Three identical oil-driven slides position a pipette. This part is a slide's outer half: it joins cylinder, ball guide, return spring and the neighbouring slides. 600 a year.

Datum: cylinder axis is z, diaphragm rim at z = 13.8; y toward the guide.

- Cylinder: 16.96 mm body; its 21 mm ring bears at z = 16.3. Groove at z = 29.8 for two M2.5 dog screws; 43 N.
- The moving end plate stops at z = 32.3.
- Guide block: 12 x 19 mm, seat y = 11.3, centre x = -3.2, z = 22.8; M2 holes 4 mm either side.
- Moving bar and spring fill x = -9.2 to 8.3 beyond y = 16.
- Spring post: 2.52 mm, along x at y = 19.9, z = -2; 17 N.
- Back, y = -11.5: 5 x 1 mm tongue along z; M2.5 screws at x = ±7.5, z = 18.3 and 29.
- Side plate, y = 24.2, x = 10.4: M2.5 at z = 19.3 and 29; 2 mm dowels at z = 10 and 24.2.
- Tool load: 1.5 N m.

Everything that must be square meets in this piece, so it is one milled block of 6061, with the cylinder's bore, guide channel and back groove cut from solid.

The body is 16 mm long, exactly the space between the cylinder's ring and the end plate's stop. A 17 mm bore takes the cylinder. The side walls are 2 mm thick at the M2.5 dog screws, about four threads for each. Clear of the screws, at z = 22.8, the wall on the x = -10.5 side thins to 0.75 mm, where a key hole for the guide's screws runs down inside it.

The guide lies in a 12.1 mm channel, 2.7 mm deep, whose sides line it up. Its screws go in from the bore side, so two 5.1 mm holes through the back let a straight key reach them before the cylinder is fitted.

Beside the bar and spring stands a 4 mm wall. It takes the side plate's screws and dowels, and runs on as a tail to z = -4.5 to hold the spring post. With 17 N pulling 6 mm off its middle, the tail sees about 7 MPa beside the post's hole.

The back has a 5.04 x 1.2 mm groove and four tapped holes. Every piece carries all the holes, so one part number serves three axes.

CAD program (build123d, mm):

```python
"""Outer slider. A block bored for the cylinder, with a channel for the guide, a groove in its back for the stage that carries it, and a tail for the spring."""

from math import cos, radians, sin, tan
from typing import NamedTuple
from build123d import *

SLIP = 0.04  # the groove's width over the tongue's
PITCH = {2: 0.4, 2.5: 0.45, 3: 0.5, 4: 0.7, 5: 0.8, 8: 1.25}
CLEAR = {2: 2.4, 2.5: 2.9, 3: 3.4}
SUNK_D = {2: 4.5, 2.5: 5.6}
DOWEL_D = 2
DOWEL_OUT = 3
POINT = tan(radians(31))  # a drill's point, height to radius
X, Y, Z = Vector(1, 0, 0), Vector(0, 1, 0), Vector(0, 0, 1)
BLOCK_W = 12
BLOCK_HOLES = (-4, 4)
LONG_BLOCK_L = 19
BONNET_D = 17
LUG_HALF = 10.5
LUG_BACK = 11.5
OUTER_NEAR = 16.3
OUTER_L = 16
OUTER_FLOOR = 8.7
GUIDE_SEAT = 11.3
WALL_X, WALL_Y, TAIL_Y, LIP_Y = (8.4, 12.4), 24.2, 15.5, 14
RAIL_X = -3.2
STAGE_HOLES = (-7.5, 7.5)
STAGE_AT = 18.3
TONGUE_W, TONGUE_T = 5, 1  # each stage sits square on the last by a tongue and groove
KEY_WAY_D = 5.1
CYLINDER_SCREW_Z = 29.8
COVER_SCREW_Z = 29
SPRING_Y = 19.9
TAIL_END = -4.5
ANCHOR_Z = -2
ANCHOR_D = 2.5
OUTER_FAR = OUTER_NEAR + OUTER_L


class Bore(NamedTuple):
    """A hole: plain, tapped, reamed or flat-bottomed. core is the drilled depth of a blind hole, sink its countersink."""
    at: tuple
    along: Vector
    d: float
    depth: float
    kind: str = "drill"
    core: float = 0
    sink: float = 0

    @property
    def drill(self):
        return round({"tap": self.d - PITCH.get(self.d, 0), "ream": self.d - 0.2}.get(self.kind, self.d) * 20) / 20


def section(*corners):
    """The half section of a turned shape, through corners (diameter, z) or (diameter, z, chamfer)."""
    spots = [Vector(c[0] / 2, c[1]) for c in corners]
    points = []
    for k, (corner, spot) in enumerate(zip(corners, spots)):
        beside = (spots[k - 1], spots[(k + 1) % len(spots)])
        points += [spot + (other - spot).normalized() * corner[2] for other in beside] if len(corner) > 2 else [spot]
    with BuildSketch(Plane.XZ) as sketch:
        Polygon(*points, align=None)
    return sketch.sketch


def cut(bores):
    """Sinks these holes into the part being built."""
    for b in bores:
        mouth = [(b.sink + 0.04, 0.02), (b.d, (b.d - b.sink) / 2)] if b.sink else [(b.d, 0.02)]
        floor = [(b.drill, -b.depth)] * (b.core > b.depth) + [(b.drill, -b.core)] * (b.core > b.depth) + [(0, -b.core - b.drill / 2 * POINT)] if b.core else [(0, -b.depth)]
        cutter = Solid.revolve(section((0, 0.02), *mouth, (b.d, -b.depth), *floor).face(), 360, Axis.Z)
        add(facing(b.at, -b.along) * cutter, mode=Mode.SUBTRACT)


def block(x, y, z, mode=Mode.ADD):
    """A box between the pairs x, y and z."""
    with Locations((min(x), min(y), min(z))):
        Box(*(abs(b - a) for a, b in (x, y, z)), align=Align.MIN, mode=mode)


def facing(at, way):
    return Location(Plane(at, z_dir=way))


def radial(angle):
    return Vector(cos(radians(angle)), sin(radians(angle)), 0)


def half(width):
    return -width / 2, width / 2


def cross_hole(angle, outer_d, z, *sizes, **more):
    """A hole toward the axis, from a face that lies half of outer_d away from it."""
    return Bore(tuple(radial(angle) * outer_d / 2 + Z * z), -radial(angle), *sizes, **more)


BLOCK_MID = OUTER_FAR - LONG_BLOCK_L / 2
LINK_SCREWS, LINK_DOWELS = (19.3, 29), (10, 24.2)
WALL_MID = sum(WALL_X) / 2
GROOVE_W, GROOVE_DEPTH = TONGUE_W + SLIP, TONGUE_T + 0.2
STAGE_TAPS = [Bore((x, -LUG_BACK, z), Y, 2.5, 4.3, "tap", 5.2) for z in (STAGE_AT, COVER_SCREW_Z) for x in STAGE_HOLES]
KEY_WAYS = [Bore((RAIL_X + x, -LUG_BACK, BLOCK_MID), Y, KEY_WAY_D, LUG_BACK + OUTER_FLOOR, "flat") for x in BLOCK_HOLES]  # a straight key reaches the block's screws
BLOCK_SCREWS = [Bore((RAIL_X + x, OUTER_FLOOR, BLOCK_MID), Y, CLEAR[2], GUIDE_SEAT - OUTER_FLOOR, sink=SUNK_D[2]) for x in BLOCK_HOLES]
WALL_BORES = [*(Bore((WALL_MID, WALL_Y, z), -Y, 2.5, 6, "tap", 7) for z in LINK_SCREWS), *(Bore((WALL_MID, WALL_Y, z), -Y, DOWEL_D, DOWEL_OUT + 0.3, "ream", DOWEL_OUT + 1.5) for z in LINK_DOWELS)]
CYLINDER_TAPS = [cross_hole(a, 2 * LUG_HALF, CYLINDER_SCREW_Z, 2.5, LUG_HALF - BONNET_D / 2 + 0.2, "tap") for a in (180, 0)]
TAIL_BORE = Bore((WALL_X[1], SPRING_Y, ANCHOR_Z), -X, ANCHOR_D, WALL_X[1] - WALL_X[0], "ream")
CHANNEL = [RAIL_X + x for x in half(BLOCK_W + 0.1)]

with BuildPart() as slider:
    with BuildSketch(Plane.XY.offset(OUTER_NEAR)):
        Polygon((-LUG_HALF, -LUG_BACK), (LUG_HALF, -LUG_BACK), (LUG_HALF, OUTER_FLOOR), (WALL_X[1], GUIDE_SEAT), (WALL_X[1], LIP_Y), (-LUG_HALF, LIP_Y), align=None)
        Circle(BONNET_D / 2, mode=Mode.SUBTRACT)
    extrude(amount=OUTER_L)
    block(CHANNEL, (GUIDE_SEAT, LIP_Y), (OUTER_NEAR, OUTER_FAR), Mode.SUBTRACT)
    block(half(GROOVE_W), (-LUG_BACK, GROOVE_DEPTH - LUG_BACK), (OUTER_NEAR, OUTER_FAR), Mode.SUBTRACT)
    block(WALL_X, (LIP_Y, WALL_Y), (OUTER_NEAR, OUTER_FAR))
    block(WALL_X, (TAIL_Y, WALL_Y), (TAIL_END, OUTER_NEAR))
    cut([*STAGE_TAPS, *KEY_WAYS, *BLOCK_SCREWS, *WALL_BORES, *CYLINDER_TAPS, TAIL_BORE])

result = slider.part
```
